A camera of up to 1 kg hangs under the nose of a survey drone on four silicone balls, which keep vibration out. Design the plate that hangs from the balls.

Measure from the middle of the balls' pattern, y aft. The balls are at x ±41, y ±49.5. Their necks fit a 9 mm hole in a plate 2 mm thick, and above it they swell to 17 mm. On the plate's upper face lies a metal shoe, 19 mm wide, from y -53 to 13. It has M3 threads at y -44 and y 4 on the centre line, and the camera's M6 screw comes up into it at y -20. Two cable sockets are glued to the upper face at x ±20, from y 4 to 16; the wider is 16 mm.

Landings reach 3 g. The plate lives outdoors, and we build 100 a year.

The balls fix the thickness at 2 mm, so strength must come from the outline. With 10 N in the middle and the balls 41 mm to each side, the bending moment is 5 x 41 = 205 N mm. Across the centre line about 75 mm of width is left between the holes, which gives 4 MPa, or 12 MPa at 3 g. Phenolic laminate carries that easily, and routing it needs no tool for 100 a year.

Each ball sits in a round lobe of 9.5 mm radius, so 5 mm of plate surrounds its 9 mm hole. Between the lobes the sides draw in to save weight, with rounded inner corners where a crack might start.

The shoe lies on top, so the camera's weight presses it onto the plate. Two 3.4 mm holes take its M3 screws, and a 12 mm hole lets the M6 screw through freely. There is also a window, 22 x 14 mm, at y 30, behind the sockets.

CAD program (build123d, mm):

```python
"""Lower damper plate."""

import math
from build123d import *

BRACKET_EARS = [(x, y) for x in (-35.5, 35.5) for y in (-37, 37)]
DAMPERS, BIG_BALL, PLATE_T = [(x, y) for x in (-41, 41) for y in (-49.5, 49.5)], (17, 9, 15.5, 1.5), 2
SHOE_Y = -20
SHOE_SCREWS = [(0, -44), (0, 4)]
SUB = Mode.SUBTRACT


def posts(points, d, z0, z1, mode=Mode.ADD):
    """Upright bosses, or holes."""
    add([Solid.make_cylinder(d / 2, abs(z1 - z0), Plane((x, y, min(z0, z1)))) for x, y in points], mode=mode)


def outline(points, plane=Plane.XY, radius=0):
    """A polygon on a plane. A point's third value, or else radius, rounds its corner; a negative one chamfers it."""
    with BuildSketch(plane) as sketch:
        with BuildLine():
            Polyline([p[:2] for p in points], close=True)
        make_face()
        for p in points:
            if r := p[2] if len(p) > 2 else radius:
                (fillet if r > 0 else chamfer)(sketch.vertices().sort_by_distance((*p[:2], 0))[0], abs(r))
    return sketch.sketch


def slab(points, z0, z1, mode=Mode.ADD, radius=0, plane=Plane.XY):
    extrude(outline(points, plane.offset(z0), radius), z1 - z0, dir=plane.z_dir, mode=mode)


def rectangle(x, y, w, h):
    return [(x - w / 2, y - h / 2), (x + w / 2, y - h / 2), (x + w / 2, y + h / 2), (x - w / 2, y + h / 2)]


def both_sides(half):
    """The points for x > 0, and their mirror image."""
    return [*half, *[(-p[0], *p[1:]) for p in reversed(half) if p[0]]]


def four_ways(quarter):
    """The points of the first quadrant, from the y axis to the x axis, mirrored all round."""
    return both_sides([*quarter, *[(p[0], -p[1], *p[2:]) for p in reversed(quarter) if p[1]]])


lower = True

x, y = DAMPERS[-1]
with BuildPart() as p:
    with BuildSketch() as s:
        add(outline(four_ways([(16, y + 4.5, 40), (x, y + 8), (x + 6, y - 4), (34.5, y - 21, 12)])))
        with Locations(*DAMPERS):
            Circle(9.5)
        fillet([v for v in s.vertices() if any(abs(math.hypot(v.X - a, v.Y - b) - 9.5) < 0.01 for a, b in DAMPERS)], 6)
    extrude(amount=PLATE_T)
    posts(DAMPERS, BIG_BALL[1], 0, PLATE_T, SUB)
    if lower:
        posts(SHOE_SCREWS, 3.4, 0, PLATE_T, SUB)
        posts([(0, SHOE_Y)], 12, 0, PLATE_T, SUB)
        slab(rectangle(0, 30, 22, 14), 0, PLATE_T, SUB, 4)
    else:
        posts(BRACKET_EARS, 3.4, 0, PLATE_T, SUB)

result = p.part
```
